Three steel fingers close round a glass vial and lift it. Bare steel slips on glass, so each finger needs a soft end; that makes 12,000 a year.

The finger is round and tapers from 3.5 mm at its root to 3.0 mm at its tip, over 25 mm. The tip's edge has a 0.3 mm chamfer. Fully open, the fingers' axes stand 14.0 mm from the vial's, and a vial of 22 mm must still pass between them. Each finger presses with 1.7 N on a small vial, and with about 6.5 N on a large one when the motor gives its peak. The vial weighs 30 g at most.

The tip may land on a vial's cap. The soft end must be replaceable by hand, without glue, and stand methanol and acetonitrile drips at 5 to 40 °C.

Grip is the whole task. Three fingers at 1.7 N carry a 0.3 N vial if friction exceeds 0.3 / 5.1 = 0.06, so silicone on dry glass has ample reserve. Grip on wet glass and swelling in acetonitrile are still to be tested.

Open fingers leave 14.0 − 11 = 3.0 mm from axis to vial. The cap is moulded 4.3 mm across and grows to about 4.5 when stretched on, a radius of 2.25, so 0.75 mm stays free on each side.

It is a plain sleeve, 6 mm long, with a closed end 0.8 mm thick that cushions a landing on a vial's cap. The bore follows the finger's taper but is 0.3 mm smaller, so it stretches on and holds without glue. That leaves about 0.75 mm of wall. The outer edge at the tip is rounded by 0.7 mm, to slide off the edge of a vial's cap.

It is pressed from a charge in a mould that parts at the mouth, so no flash lies on the gripping face.

The model, in CadQuery:

```python
"""Finger cap. Origin at the finger's tip."""

import cadquery as cq

CRANK_Z = (-37.5, -36.2)
FINGER_D = 3.5
FINGER_TIP_D = 3
FINGER_END = -62.5
CAP_D, CAP_L, CAP_END, CAP_STRETCH = 4.3, 6, 0.8, 0.3


def turned(*profile):
    """A profile of (radius, z) revolved about z."""
    return cq.Workplane("XZ").polyline(profile).close().revolve(360, (0, 0), (0, 1))


mouth = FINGER_TIP_D + (FINGER_D - FINGER_TIP_D) * (CAP_L - CAP_END) / (CRANK_Z[0] - FINGER_END)
cap = turned(
    (0, -CAP_END),
    (CAP_D / 2 - 0.08, -CAP_END),
    (CAP_D / 2, CAP_L - CAP_END),
    ((mouth - CAP_STRETCH) / 2, CAP_L - CAP_END),
    ((FINGER_TIP_D - CAP_STRETCH) / 2, 0),
    (0, 0),
)
cap = cap.faces("<Z").edges("%CIRCLE").fillet(0.7)

result = cap
```
